The figure of a blacksmith for a desk automaton, 100 a year, carries two swinging arms and faces an anvil. The datum is the middle of his footprint on the deck, x toward the anvil. Two M3 screws come up through the deck at x ±8 and reach 7.4 mm above it. The arms swing about a line across him at 48 mm height. Each has a hub 7.8 mm long and turns on an M3 screw with a 16 mm shank, whose head must stop 18.8 mm from his middle plane and leave 0.3 mm at each end of the hub. Push rods 6 mm thick pass at x 9, 15.5 mm to either side. Above the shoulders he must stay within 27 mm of their axis, where the hammer swings, and at deck level the stump begins at x 22. Someone may grab his head with 10 N.

A revolved body suits a print that stands upright: coat, chest, neck, head and cap are one turned outline, and belt and apron have sloping undersides. The material is PLA. The hem is 24.4 mm across, which clears the rods, and the cap ends 25 mm above the shoulder axis, inside the hammer's path.

The shoulders are stubs of 8.5 mm with end faces 10.4 mm from the middle plane. With the screw head at 18.8 mm, that leaves 8.4 mm for a hub of 7.8. The pilot holes are blind and 7.6 mm deep, so the 16 mm screw seats on the floor at exactly that place and the buyer need not judge the play.

A 10 N grab at the head, 64 mm up, pulls about 30 N on one deck screw. Four printed walls form a solid boss round each hole. Boots, beard, nose and eyes are added to the turned shape.

CAD program (FreeCAD, mm):

```python
"""Smith."""

import FreeCAD as App
import Part
from FreeCAD import Vector
from math import cos, radians, sin

END_PLAY = 0.3  # at each face
LEAD_IN = 0.4
SHORT_SCREW = 10
MIDDLE_SCREW = 16
PILOT_D = 2.5
TIP_ROOM = 2  # pilot hole beyond a clamping screw's tip
DECK_T = 5
UNDER_CBORE = 2.4  # for the screws of smith and stump
ROD_Y = 15.5
SMITH_SCREW_PITCH = 16
HEM_R, HEM_H, COAT_R, WAIST_Z, CHEST_R, CHEST_Z = 12.2, 1.8, 12, 34, 10.2, 43.4
BELT_R, BELT_Z, BELT_H = 11.2, 29.8, 2.8
LEDGE_SLOPE = 0.6  # under belt and apron, to print without support
APRON_T, APRON_X, APRON_Z = 1.1, 3, 6.5
NECK_R, JOWL_Z = 4.3, 57.6
HEAD_R, HEAD_Z, CAP_R, CAP_Z = 8.9, 63.8, 9.2, 65.6
NOSE_R, NOSE_X, NOSE_Z = 1.9, 9, 63
EYE_R, EYE_ANGLE, EYE_Z = 1, 24, 64.2
BEARD = [(46, 7.4, 2.2, 2.6), (50, 7.3, 2.9, 3.5), (55, 7, 3.6, 4.6), (59.5, 6.8, 4, 5.7), (61.4, 6.8, 3.9, 5.6), (62.6, 6.4, 3, 4.4)]  # z, x, half depth, half width
BOOT_R, BOOT_Y, BOOT_Z, BOOT_TOE = 3.3, 4.6, 2, 17.5
SHOULDER_H, SHOULDER_D = 48, 8.5
ARM_T = 6
ARM_BOSS_L = 1.8  # lengthens each arm's hub, so that the tools on the two arms don't sway into each other
ARM_Y = ROD_Y + ARM_T / 2
SHOULDER_Y = ARM_Y - ARM_T - ARM_BOSS_L - END_PLAY
PIVOT_Y = ARM_Y + END_PLAY  # under the heads of the shoulder screws


def polar(r, angle):
    return Vector(r * cos(radians(angle)), r * sin(radians(angle)), 0)


SMITH_SCREWS = [(i * SMITH_SCREW_PITCH / 2, 0) for i in (-1, 1)]
FIGURE_PILOT = SHORT_SCREW - DECK_T + UNDER_CBORE + TIP_ROOM


def pilot_hole(depth, place, direction):
    """A pilot hole for M3 with its lead-in, from a place on a face into the part."""
    hole = Part.makeCylinder(PILOT_D / 2, depth, place, direction)
    lead_in = Part.makeCone(PILOT_D / 2 + LEAD_IN, PILOT_D / 2, LEAD_IN, place, direction)
    return hole.fuse(lead_in).removeSplitter()


def coat_radius(z):
    return COAT_R + (CHEST_R - COAT_R) * min(z / WAIST_Z, 1)


def on_ball(r, centre, z):
    return ((r ** 2 - (z - centre) ** 2) ** 0.5, z)


def upright(points):
    """Points (radius, z) in the XZ plane."""
    return [Vector(x, 0, z) for x, z in points]


def ball_arc(r, centre, start, end):
    middle = on_ball(r, centre, (start[1] + end[1]) / 2)
    return Part.Arc(*upright([start, middle, end])).toShape()


def revolved(edges):
    return Part.Face(Part.Wire(edges)).revolve(Vector(0, 0, 0), Vector(0, 0, 1), 360)


collar = (NECK_R, CHEST_Z + (CHEST_R ** 2 - NECK_R ** 2) ** 0.5)
jowl, brow = on_ball(HEAD_R, HEAD_Z, JOWL_Z), on_ball(HEAD_R, HEAD_Z, CAP_Z)
brim = on_ball(CAP_R, HEAD_Z, CAP_Z)
top = (0, HEAD_Z + CAP_R)

# Coat with hem and belt, chest, neck, head and cap
outline = Part.makePolygon(upright([
    top, (0, 0), (HEM_R, 0), (HEM_R, HEM_H), (coat_radius(2 * HEM_H), 2 * HEM_H),
    (coat_radius(BELT_Z), BELT_Z - LEDGE_SLOPE), (BELT_R, BELT_Z), (BELT_R, BELT_Z + BELT_H),
    (coat_radius(BELT_Z + BELT_H), BELT_Z + BELT_H), (CHEST_R, WAIST_Z), (CHEST_R, CHEST_Z)])).Edges
outline += [
    ball_arc(CHEST_R, CHEST_Z, (CHEST_R, CHEST_Z), collar),
    Part.LineSegment(*upright([collar, jowl])).toShape(),
    ball_arc(HEAD_R, HEAD_Z, jowl, brow),
    Part.LineSegment(*upright([brow, brim])).toShape(),
    ball_arc(CAP_R, HEAD_Z, brim, top)]
coat = revolved(outline)

# Apron
apron_bottom = APRON_Z - 3 * LEDGE_SLOPE
apron = revolved(Part.makePolygon(upright([
    (0, apron_bottom), (coat_radius(APRON_Z) - APRON_T, apron_bottom), (coat_radius(APRON_Z) + APRON_T, APRON_Z),
    (CHEST_R + APRON_T, WAIST_Z), (CHEST_R + APRON_T, CHEST_Z - APRON_T), (0, CHEST_Z - APRON_T),
    (0, apron_bottom)])).Edges)
front = Part.makeBox(2 * HEM_R, 4 * HEM_R, CAP_Z, Vector(APRON_X, -2 * HEM_R, 0))
apron = apron.common(front).removeSplitter()

# Boots, the left one
toe = Vector(BOOT_TOE - BOOT_R, BOOT_Y, BOOT_Z)
backward = Vector(-1, 0, 0)
boot = Part.makeCylinder(BOOT_R, BOOT_TOE - BOOT_R, toe, backward)
boot = boot.fuse(Part.makeSphere(BOOT_R, toe, backward, -90, 0, 360))
ground = Part.makeBox(2 * BOOT_TOE, 4 * BOOT_R, 2 * BOOT_R, Vector(-BOOT_R, BOOT_Y - 2 * BOOT_R, -2 * BOOT_R))
boot = boot.cut(ground).removeSplitter()
boots = [boot, boot.mirror(Vector(0, 0, 0), Vector(0, 1, 0))]

# Shoulders
shoulders = Part.makeCylinder(SHOULDER_D / 2, 2 * SHOULDER_Y, Vector(0, -SHOULDER_Y, SHOULDER_H), Vector(0, 1, 0))

smith = coat.multiFuse([apron, *boots, shoulders]).removeSplitter()

# Beard, nose and eyes
sections = []
for z, x, depth, width in BEARD:
    ellipse = Part.Ellipse(Vector(x, -width, z), Vector(x + depth, 0, z), Vector(x, 0, z))
    sections.append(Part.Wire([ellipse.toShape()]))
beard = Part.makeLoft(sections, True, False, False, 8)
nose = Part.makeSphere(NOSE_R, Vector(NOSE_X, 0, NOSE_Z), Vector(1, 0, 0))
eyes = []
for a in (-EYE_ANGLE, EYE_ANGLE):
    eye = Part.makeSphere(EYE_R)
    eye.Placement = App.Placement(polar(HEAD_R - EYE_R / 2, a) + Vector(0, 0, EYE_Z), App.Rotation(Vector(0, 0, 1), 180))
    eyes.append(eye)
smith = smith.multiFuse([beard, nose, *eyes])

# Blind pilot holes: each shoulder screw is tightened on its floor, which sets the arm's end play
for side in (-1, 1):
    smith = smith.cut(pilot_hole(MIDDLE_SCREW - PIVOT_Y + SHOULDER_Y, Vector(0, side * SHOULDER_Y, SHOULDER_H), Vector(0, -side, 0)))

# Pilot holes in the hem
for x, y in SMITH_SCREWS:
    smith = smith.cut(pilot_hole(FIGURE_PILOT, Vector(x, y, 0), Vector(0, 0, 1)))

result = smith
Part.show(result)
```
